This part joins a drone's folding leg to its centre plates. Datum: the lower plate's inner face, on the line of its screw holes; x outward, z up.

- The plates are 22 mm apart and end at x = 3.2. Each has 2.7 mm holes at x = 0, y = ±11.
- Two cheeks carry the leg, with inner faces at y = ±11. Each has a 2.7 mm hole at x = 6.8, z = 4.5. A 4 mm cross pin at x = 7, z = -1 must be held firmly.
- The folded leg's root is 19.5 mm round about z = -13, with a 6 mm wide rib that meets the pin from below.
- Folded arms pass at y = ±14.2, measured at x = -3.
- The plastic holder that catches these arms stands between the plates, right behind this part. Its outer face is at x = -3.

A hard landing pushes up with 35 N, 70 mm outboard of the pin. The cheeks then press on the part at x = 3.2, z = 3 to 8, y = ±11 to ±13, with about 310 N together. Outdoor use; 4,000 a year.

Threads, a press fit and a hard face for the cheeks all call for metal. The block is milled from aluminium 6061-T6, as 4,000 a year doesn't need a casting die.

Its body fills the 22 mm between the plates and is 28 mm wide, just inside the folded arms. The front is flush with the plates' edge at x = 3.2 and gives the cheeks' pads a flat stop. Two M2.5 threads at top and bottom hold it to both plates, so the landing moment becomes a couple across the 22 mm height. A 16 mm round window between the screws takes out weight.

Two ears, 4 mm thick, reach out to x = 12 with their outer faces at y = ±11, where the cheeks lie. They start 0.1 mm clear of the plate's edge and drop past it to z = -4.7. That leaves 1.7 mm below the 4 mm pin hole, and still clears the round of the leg's root. An M2.5 thread above each pin hole clamps the cheek.

CAD program (FreeCAD, mm):

```python
"""Leg block."""

import FreeCAD as App
import Part
from FreeCAD import Vector

SHEET = 1.5
BOOM_D = 16
THREAD = 2.5
PITCH = 0.45
TAP_DEPTH, DRILL_DEPTH = 5.3, 6.1
GAP = 22
PLATE_EDGE = 73.2
PAD_FACE = 10
BLOCK_X, BLOCK_BACK, BLOCK_W, BLOCK_SCREW_Y = 70, -3, 28, 11
EAR_T, EAR_BACK, EAR_TIP, EAR_TOP, EAR_BOTTOM, EAR_CHAMFER = 4, 3.3, 12, 8.5, -4.7, 2.5
EAR_SCREW = (6.8, 4.5)
STOP_X, STOP_D = 7, 4
LEG_PIVOT_DROP = 11.5
BLOCK_FRONT = PLATE_EDGE - BLOCK_X
STOP_Z = PAD_FACE + STOP_D / 2 - LEG_PIVOT_DROP - SHEET


def tapped_hole(deeper=0):
    """A blind M2.5 hole from z = 0 down: the thread, then the rest of the tap drill with its point."""
    core, tap, drill = (THREAD - PITCH) / 2, TAP_DEPTH + deeper, DRILL_DEPTH + deeper
    thread = Part.makeCylinder(THREAD / 2, tap, Vector(0, 0, -tap))
    rest = Part.makeCylinder(core, drill - tap, Vector(0, 0, -drill))
    point = Part.makeCone(0, core, 0.6 * core, Vector(0, 0, -drill - 0.6 * core))
    return thread.multiFuse([rest, point])


block = Part.makeBox(BLOCK_FRONT - BLOCK_BACK, BLOCK_W, GAP, Vector(BLOCK_BACK, -BLOCK_W / 2, 0))

profile = [(0, 0), (EAR_BACK, 0), (EAR_BACK, EAR_BOTTOM), (EAR_TIP - EAR_CHAMFER, EAR_BOTTOM), (EAR_TIP, EAR_BOTTOM + EAR_CHAMFER),
           (EAR_TIP, EAR_TOP - EAR_CHAMFER), (EAR_TIP - EAR_CHAMFER, EAR_TOP), (0, EAR_TOP), (0, 0)]
ears = []
for y in (-GAP / 2, GAP / 2 - EAR_T):
    outline = Part.makePolygon([Vector(x, y, z) for x, z in profile])
    ears.append(Part.Face(outline).extrude(Vector(0, EAR_T, 0)))
block = block.multiFuse(ears).removeSplitter()

block = block.cut(Part.makeCylinder(BOOM_D / 2, 3 * EAR_TIP, Vector(-1.5 * EAR_TIP, 0, GAP / 2), Vector(1, 0, 0)))

for (x, z), d in ((EAR_SCREW, THREAD), ((STOP_X, STOP_Z), STOP_D)):
    block = block.cut(Part.makeCylinder(d / 2, 2 * BLOCK_W, Vector(x, -BLOCK_W, z), Vector(0, 1, 0)))

for s in (-1, 1):
    for z, turn in ((GAP, 0), (0, 180)):
        hole = tapped_hole()
        hole.Placement = App.Placement(Vector(0, s * BLOCK_SCREW_Y, z), App.Rotation(Vector(1, 0, 0), turn))
        block = block.cut(hole)

result = block.removeSplitter()
Part.show(result)
```
